- Stops a folding backrest at the end of its lean. One at each hinge, so 120,000 a year.
- Datum: the hinge axis. A flat steel rail top lies 63 mm below it.
- Two steel cheeks flank the space. Their inner faces are 26 mm apart down to 49 mm below the axis, then close in to 22 mm apart at 61 mm.
- The backrest's tail is a 22 mm square tube hanging from the axis. At full lean it has swung 6 degrees forward, and its front face, 11 mm ahead of the tube's centre line, must land flat.
- A soft buffer in the tail, 12 mm across, touches first, centred 42 mm below the axis. The edge of its nose is rounded to 2.5 mm, which leaves a flat 7 mm across.
- Load: 810 N at the buffer's height.
- The presses take strip up to 4 mm; the part is welded in and then painted.

A flat plate closes the front of this pocket and can be welded to the rail and both cheeks. Set 6 degrees off vertical in the fixture, it meets the face of the tail flat and needs no bend of its own.

It is blanked in one stroke from 4 mm S355MC strip. The outline follows the cheeks: 19.8 mm wide at the foot, widening to 25.6 mm at 16 mm up, which leaves 0.2 mm a side where they are 26 mm apart. Corners are rounded to 2 mm.

The height is 27 mm. The buffer's centre meets it 22.5 mm up, so there is 4.5 mm of plate above that point for the flat of the nose.

Held only at its sides, the plate bends to 810 x 25.6 / 4 / 72 = 72 MPa, against a yield of 355. The weld at the foot lowers that further.

CAD program (FreeCAD, mm):

```python
"""Stop plate, drawn lying flat: y runs up it from the middle of its foot, and the tail lands on the face at z = 0.

As fitted, the foot is 64.5 mm below the hinge axis, measured along the plate.
"""

import FreeCAD as App
import Part
from FreeCAD import Vector

TUBE = 22
SKID_H = 10
STRIP = 4
CORNER_R = 2
RAIL_TOP = SKID_H + TUBE
SLEEVE_L = 26
JOGGLE = (SLEEVE_L - TUBE) / 2
STOP_TOP, STOP_KNEE, STOP_GAP = 59, 16, 0.2
STOP_H, STOP_HALF = STOP_TOP - RAIL_TOP, TUBE / 2 + JOGGLE - STOP_GAP
STOP_OUTLINE = [(s * x, z) for s in (1, -1) for x, z in ((TUBE / 2 - 1.1, 0), (STOP_HALF, STOP_KNEE), (STOP_HALF, STOP_H))[::s]]

points = [Vector(x, y, 0) for x, y in STOP_OUTLINE]
outline = Part.makePolygon(points + points[:1])
plate = Part.Face(outline).extrude(Vector(0, 0, STRIP))
corners = [e for e in plate.Edges if e.BoundBox.ZLength > STRIP / 2]
plate = plate.makeFillet(CORNER_R, corners)

result = plate
Part.show(result)
```
